In the nose of a patrol robot, this bracket holds a 250 g laser scanner over the castor and props the shelf above it. Heights count from the top of the castor's bridge, and depths backward from the scanner's rear face, on the robot's centre line. The scanner is 60 mm wide, with its underside at height 13. Its rear face has four M3 threads on a 44 x 24 rectangle about height 33, and a 16 mm plug at that rectangle's centre. Two M8 castor bolts come up through the bridge at depth 53.75, 25.75 to each side; the nuts of two more stand 9.2 high, 7.75 ahead of the rear face. The shelf's underside lies at height 63, with M4 clearance holes at depth 17, 22 to each side. Bumps reach 22 m/s². Fifty a year.

Nuts stand under the scanner, so it can't simply sit on a foot. I hang it by its rear face on an upright, and fold everything from one 2 mm sheet of 5052, laser cut, with 2 mm inside radii.

The foot runs 67 back and shares the two rear castor bolts, through 9 mm holes, so the bridge needs no holes of its own for it. The upright has four 3.4 mm holes and a 20 mm opening, which passes the plug with 2 mm all round. At the top a lip folds back 27 under the shelf, with two clinch nuts, because nobody can hold a nut there once the shelf is on. The lip ends well short of the rear castor nuts, so a socket reaches them from above.

The bracket is 76 wide. A bump puts 0.25 x 22 = 5.5 N on it, and the shelf steadies its top.

The part in CadQuery (millimetres):

```python
"""Scanner bracket.

The origin lies on the ground under the middle of the robot's drive axle, and the nose points to -y.
The top of the castor's bridge is at z = 103, and the scanner's rear face at y = -273.
"""

import cadquery as cq

SHEET_T = 2
CASTOR_Y = -250
BRIDGE_T = 3
BRIDGE_Y = (-268, -206)
SHELF_Z = 166
SHELF_SCREW_AT = [(22, -256)]
BRACKET_WIDE, BRACKET_LIP, SCANNER_SCREWS, SCANNER_PLUG = 76, 26, (44, 24), 16
SCANNER_Y = -303
SCANNER_Z = 116
SCANNER_BASE = (60, 60, 49)
CLEAR = {3: 3.4, 4: 4.5, 5: 5.5, 8: 9}
CLINCH = {3: (4.2, 6.3, 1.5), 4: (5.4, 7.9, 2), 5: (6.4, 8.7, 2)}  # hole, body, height


def both(points):
    """Each point and its twin on the other side."""
    return [(side * x, *rest) for x, *rest in points for side in (1, -1)]


def grid(dx, dy, x=0, y=0):
    return [(x + u * dx / 2, y + v * dy / 2) for v in (-1, 1) for u in (1, -1)]


CASTOR_H = 100  # total height, floor to plate top
CASTOR_HX = 61.5  # bolt holes apart, along the plate's length
CASTOR_HY = 51.5  # bolt holes apart, along its width
CASTOR_BOLT_AT = grid(CASTOR_HY, CASTOR_HX, y=CASTOR_Y)
BRIDGE_TOP = CASTOR_H + BRIDGE_T
BRACKET_Y = SCANNER_Y + SCANNER_BASE[1] / 2
SCANNER_PORT_Z = SCANNER_Z + 20
SCANNER_SCREW_AT = grid(*SCANNER_SCREWS, y=SCANNER_PORT_Z)

lip_end = BRACKET_Y + SHEET_T / 2 + BRACKET_LIP
bracket = (
    cq.Workplane("YZ")
    .polyline([
        (BRIDGE_Y[1], BRIDGE_TOP),
        (BRACKET_Y, BRIDGE_TOP),
        (BRACKET_Y, SHELF_Z),
        (lip_end, SHELF_Z),
        (lip_end, SHELF_Z - SHEET_T),
        (BRACKET_Y + SHEET_T, SHELF_Z - SHEET_T),
        (BRACKET_Y + SHEET_T, BRIDGE_TOP + SHEET_T),
        (BRIDGE_Y[1], BRIDGE_TOP + SHEET_T),
    ])
    .close()
    .extrude(BRACKET_WIDE / 2, both=True)
)

# the bends, inside and outside
bracket = bracket.edges("|X").edges(">>Y[1]").fillet(SHEET_T)
bracket = bracket.edges("|X").edges("<Y").fillet(2 * SHEET_T)

castor_holes = (
    cq.Workplane("XY", origin=(0, 0, BRIDGE_TOP))
    .pushPoints(CASTOR_BOLT_AT[2:])
    .circle(CLEAR[8] / 2)
    .extrude(SHEET_T)
)
shelf_holes = (
    cq.Workplane("XY", origin=(0, 0, SHELF_Z))
    .pushPoints(both(SHELF_SCREW_AT))
    .circle(CLINCH[4][0] / 2)
    .extrude(-SHEET_T)
)
scanner_holes = (
    cq.Workplane("XZ", origin=(0, BRACKET_Y, 0))
    .pushPoints(SCANNER_SCREW_AT)
    .circle(CLEAR[3] / 2)
    .extrude(-SHEET_T)
)
plug_hole = (
    cq.Workplane("XZ", origin=(0, BRACKET_Y, SCANNER_PORT_Z))
    .circle(SCANNER_PLUG / 2 + 2)
    .extrude(-SHEET_T)
)

result = bracket.cut(castor_holes).cut(shelf_holes).cut(scanner_holes).cut(plug_hole)
```
